Six linear actuators in a robot hand are each held by a pin at either end. All twelve should be the same part, so we need 2,400 a year.

Each pin passes through a fork 7.3 wide with a 2.1 slot in its middle. Both cheeks are aluminium, reamed to 2 mm H7. The actuator's eye stands in the slot. It is 2 thick, with a bronze liner of 2 mm H7, and rocks a few degrees on the pin at one end, while at the other a crank turns through about 75°.

The pull is 140 N at most and reverses lightly. Only the liner should wear, so the pin must not turn in the aluminium. Actuators are replaced in service: the pin has to come out with hand tools and go back in. It is greased once and works in dry workshop air.

Strength is not the problem. In double shear the pin sees 70 N on 3.05 mm², or 23 MPa. Wear and removal settle the shape.

Under the head a 2.01 seat is tight in the first cheek and stops the pin from turning. It is 2.3 long, so it ends 0.3 before the slot. The rest is ground to 1.97 and runs in the liner with 0.03 clearance. It also slips through the first cheek at assembly.

A 3.6 mm head stops the pin on one side. On the other, a groove of 1.5 diameter takes a DIN 6799 clip. The groove starts 7.4 under the head, which leaves 0.1 over the fork. A riveted end would hold too, but would have to be drilled out for each actuator change.

420 stainless hardens to 50 HRC and needs no plating that could alter the fits. Shank, groove and head are turned in one chucking, then the pin is hardened and ground.

The model, in build123d:

```python
"""Headed pin."""

from build123d import *

PIN_D = 2  # H7, in the fork's cheeks and the liner of the actuator's eye
PIN_RUN_D, PIN_SEAT_D = 1.97, 2.01  # a pin's journal, and its seat, which is tight in the first cheek
CRANK_W = 7.3
END_PLAY = 0.1
HEADED_HEAD_D, HEADED_HEAD_H, CLIP_GROOVE_D, CLIP_GROOVE_W, CLIP_LAND = 3.6, 0.8, 1.5, 0.45, 0.6
HEADED_SEAT_L = 2.3
UP, DOWN = (Align.CENTER, Align.CENTER, Align.MIN), (Align.CENTER, Align.CENTER, Align.MAX)
CLIP_AT = CRANK_W + END_PLAY  # the groove of a headed pin, from under its head

with BuildPart() as pin:
    Cylinder(PIN_RUN_D / 2, CLIP_AT + CLIP_GROOVE_W + CLIP_LAND, align=DOWN)
    Cylinder(HEADED_HEAD_D / 2, HEADED_HEAD_H, align=UP)
    chamfer(pin.edges().group_by(Axis.Z)[0] + pin.edges().group_by(Axis.Z)[-1], 0.2)
    Cylinder(PIN_SEAT_D / 2, HEADED_SEAT_L, align=DOWN)
    with BuildSketch(Plane.XY.offset(-CLIP_AT)):  # for DIN 6799 1.5
        Circle(PIN_D)
        Circle(CLIP_GROOVE_D / 2, mode=Mode.SUBTRACT)
    extrude(amount=-CLIP_GROOVE_W, mode=Mode.SUBTRACT)

result = pin.part
```
